Inside a pipe crawler, a lengthwise gearmotor turns an axle through mitre gears. This part holds the motor and the pinion's own bearings. Datum: shaft axis and motor face, distances forward.

- Motor: 12 mm boss, 2 mm high; four M2.5 threads on a 17 mm circle, at top, bottom and sides.
- Pinion: two flanged bearings, 10 × 3 mm, flanges 11.2 × 0.6 mm. The flanges' outer faces lie at 2.2 and 10.1 mm.
- Tooth force: 66 N across the shaft at 13.4 mm, with 16 N of thrust towards the motor.
- Deck: flat, 11.5 mm above the axis. M3 screws come down at ±7 mm across, 6.8 mm forward. 3 mm dowels reach 4 mm below the deck at ±6 mm across, 2.3 mm forward.
- Room: floor 11.5 mm below the axis; belts run 12.4 mm to each side.
- Extra weight helps the crawler's grip.
- 600 a year.

The gears mesh well only if motor, bearings and deck agree, so motor face, pilot, bearing bore and top are milled in one set-up. 303 stainless machines well and adds useful weight.

The block is 9.5 mm thick, which puts the front bearing's flange on its face at the required 10.1 mm. A 2.8 mm deep pilot takes the motor's boss and seats the rear flange. One 9.99 mm bore holds both bearings in line. Their centres are 4.9 mm apart and the teeth overhang by 4.8 mm, so the front bearing carries about 130 N.

The body is 22.6 mm wide and reaches 11.3 mm down. That leaves 1.1 mm to each belt and 0.2 mm to the floor.

Motor screws sink into countersinks on the front, clear of the gear. Two dowel holes in the top fix the position, and two M3 threads only clamp.

CAD program (FreeCAD, mm):

```python
"""Motor bracket. The motor's face lies on z = 0; +x is up."""

import FreeCAD as App
import Part
from FreeCAD import Vector

PITCH = {2.5: 0.45, 3: 0.5, 4: 0.7, 5: 0.8, 6: 1, 12: 1, 16: 1.5}  # by major diameter
CLEAR = {2.5: 2.9, 3: 3.4, 4: 4.5, 5: 5.5}  # clearance holes
RUN_OUT = 2  # pitches of plain core hole under a blind thread
LEAD = 0.3  # lead-in chamfers and broken edges
DRIVE_BAY_R = 11.5  # half height of the drive bay, which opens to both sides
DOWEL_D = 3
MOTOR_PCD = 17
MOTOR_SINK_D = 5
BRACKET_W, BRACKET_T, BRACKET_BELOW, BRACKET_CORNER = 22.6, 9.5, 11.3, 1
PILOT_D, PILOT_DEPTH, BRACKET_BORE = 12.05, 2.8, 9.99  # for the motor's boss, and N7 for both bearings
BRACKET_SCREW_X, BRACKET_SCREW_AT, BRACKET_THREAD = 7, 6.8, 5.5  # from the motor's face
BRACKET_DOWEL_X, BRACKET_DOWEL_AT, BRACKET_DOWEL_IN, BRACKET_DOWEL_PLAY = 6, 2.3, 4, 0.02  # they stand proud of the deck, to be drawn
MOTOR_HOLES = [(MOTOR_PCD / 2 * c, MOTOR_PCD / 2 * s) for c, s in ((1, 0), (0, 1), (-1, 0), (0, -1))]


def bore(shape, at, down, d, depth):
    """A hole that goes down from a point."""
    return shape.cut(Part.makeCylinder(d / 2, depth, at, down))


def tapped(shape, at, down, d, depth):
    """A blind thread and the core hole under it."""
    shape = bore(shape, at, down, d, depth)
    return bore(shape, at, down, d - PITCH[d], depth + RUN_OUT * PITCH[d])


def sunk(shape, at, down, d, mouth):
    """A 90 degree countersink on a hole."""
    return shape.cut(Part.makeCone(mouth / 2, d / 2, (mouth - d) / 2, at, down))


bracket = Part.makeBox(DRIVE_BAY_R + BRACKET_BELOW, BRACKET_W, BRACKET_T, Vector(-BRACKET_BELOW, -BRACKET_W / 2, 0))
corners = [e for e in bracket.Edges if e.BoundBox.ZLength > BRACKET_T / 2]
bracket = bracket.makeFillet(BRACKET_CORNER, corners)

face, inward = Vector(0, 0, 0), Vector(0, 0, 1)
bracket = bore(bracket, face, inward, BRACKET_BORE, BRACKET_T)
bracket = bore(bracket, face, inward, PILOT_D, PILOT_DEPTH)
bracket = sunk(bracket, face, inward, PILOT_D, PILOT_D + 2 * LEAD)
bracket = sunk(bracket, Vector(0, 0, PILOT_DEPTH), inward, BRACKET_BORE, BRACKET_BORE + LEAD)

inward = Vector(0, 0, -1)
bracket = sunk(bracket, Vector(0, 0, BRACKET_T), inward, BRACKET_BORE, BRACKET_BORE + LEAD)
for x, y in MOTOR_HOLES:
    at = Vector(x, y, BRACKET_T)
    bracket = bore(bracket, at, inward, CLEAR[2.5], BRACKET_T)
    bracket = sunk(bracket, at, inward, CLEAR[2.5], MOTOR_SINK_D)

inward = Vector(-1, 0, 0)
for s in (-1, 1):
    at = Vector(DRIVE_BAY_R, s * BRACKET_SCREW_X, BRACKET_SCREW_AT)
    bracket = tapped(bracket, at, inward, 3, BRACKET_THREAD)
    at = Vector(DRIVE_BAY_R, s * BRACKET_DOWEL_X, BRACKET_DOWEL_AT)
    bracket = bore(bracket, at, inward, DOWEL_D + BRACKET_DOWEL_PLAY, BRACKET_DOWEL_IN + 1)

result = bracket
Part.show(result)
```
